When a motorised brace bends a patient's knee, it pulls the lower leg back by a strap across the shin. This part spreads that pull and carries the strap's cam buckle on its front. The buckle is 34 mm wide and 44 mm high, and is held by two M3 screws from behind, 18.6 mm above and below the middle. The strap is 30 mm wide and leads back round both sides of the leg. A 5 mm foam pad is glued on behind, and the screws must not be felt through it. The plate moves fore and aft between the padded walls of an ankle cuff, 97.6 mm apart. The pull reaches 190 N. Plan for 4,000 pieces a year.

Spreading 190 N over a bony shin takes area and a shape that follows the leg. The plate is 77 mm wide and 80 mm high, so the mean pressure is 190 / 6,160 = 0.03 MPa. It still clears the cuff's padded walls by 10 mm a side.

The middle is flat for 36 mm, a little more than the buckle's width, so the buckle seats fully. Beyond that a 14 mm radius leads into two wings that lean back by 22°. They hold the shin centred and lead the strap round. On a thicker leg the plate stands further forward, and from about 4 mm on the strap bends back over the front edge of their ends. A square edge would chafe it there, so the front edge is rounded to 1.5 mm, at both ends and on round the whole outline. Corners of 12 mm radius finish the outline.

It is moulded in ABS with an even 3 mm wall. The shape is open front to back, so a plain two-part mould makes it.

The two screw holes are countersunk from behind to 6.8 mm. The M3 heads sit flush in the 3 mm wall and the pad lies flat over them.

The model, in CadQuery:

```python
"""Shin plate. x runs across the leg and z up it; the front faces -y, and the origin lies 34 mm behind it, level with the plate's middle."""

from math import cos, radians, sin
import cadquery as cq

SIDES = (1, -1)


def polar(r, angle, centre=(0, 0)):
    return centre[0] + r * cos(radians(angle)), centre[1] + r * sin(radians(angle))


CLEAR_M3 = 3.2
SHIN_CORNER = 12
SHIN_Y = -34
SHIN_T = 3
SHIN_FLAT = 18
SHIN_WING = 17
SHIN_ANGLE = 22
SHIN_H = 80
SHIN_R = 14
SHIN_EDGE_R = 1.5
BUCKLE_SCREW_Z = 18.6
SUNK_HEAD = 6.8


def shin_path(inset, side):
    """One side's bend (start, middle, end) and the tip of its wing, which leans back; inset counts from the plate's front."""
    centre, r = (SHIN_FLAT, SHIN_Y + SHIN_R), SHIN_R - inset
    start, middle, end = [polar(r, a - 90, centre) for a in (0, SHIN_ANGLE / 2, SHIN_ANGLE)]
    tip = polar(SHIN_WING, SHIN_ANGLE, end)
    return [(side * x, y) for x, y in (start, middle, end, tip)]


front_right, front_left = [shin_path(0, s) for s in SIDES]
back_right, back_left = [shin_path(SHIN_T, s) for s in SIDES]

plate = (
    cq.Workplane("XY", origin=(0, 0, -SHIN_H / 2))
    .moveTo(*front_left[0])
    .lineTo(*front_right[0])
    .threePointArc(front_right[1], front_right[2])
    .lineTo(*front_right[3])
    .lineTo(*back_right[3])
    .lineTo(*back_right[2])
    .threePointArc(back_right[1], back_right[0])
    .lineTo(*back_left[0])
    .threePointArc(back_left[1], back_left[2])
    .lineTo(*back_left[3])
    .lineTo(*front_left[3])
    .lineTo(*front_left[2])
    .threePointArc(front_left[1], front_left[0])
    .close()
    .extrude(SHIN_H)
)
plate = plate.faces("<X or >X").edges("not |Z").fillet(SHIN_CORNER)
plate = plate.edges("<X or >X").fillet(SHIN_EDGE_R)  # the wings' front edges, which the strap bends over; the radius runs on round the whole front
plate = (
    plate.copyWorkplane(cq.Workplane("ZX", origin=(0, SHIN_Y + SHIN_T, 0)))
    .pushPoints([(s * BUCKLE_SCREW_Z, 0) for s in SIDES])
    .cskHole(CLEAR_M3, SUNK_HEAD, 90)  # for the buckle's screws
)

result = plate
```
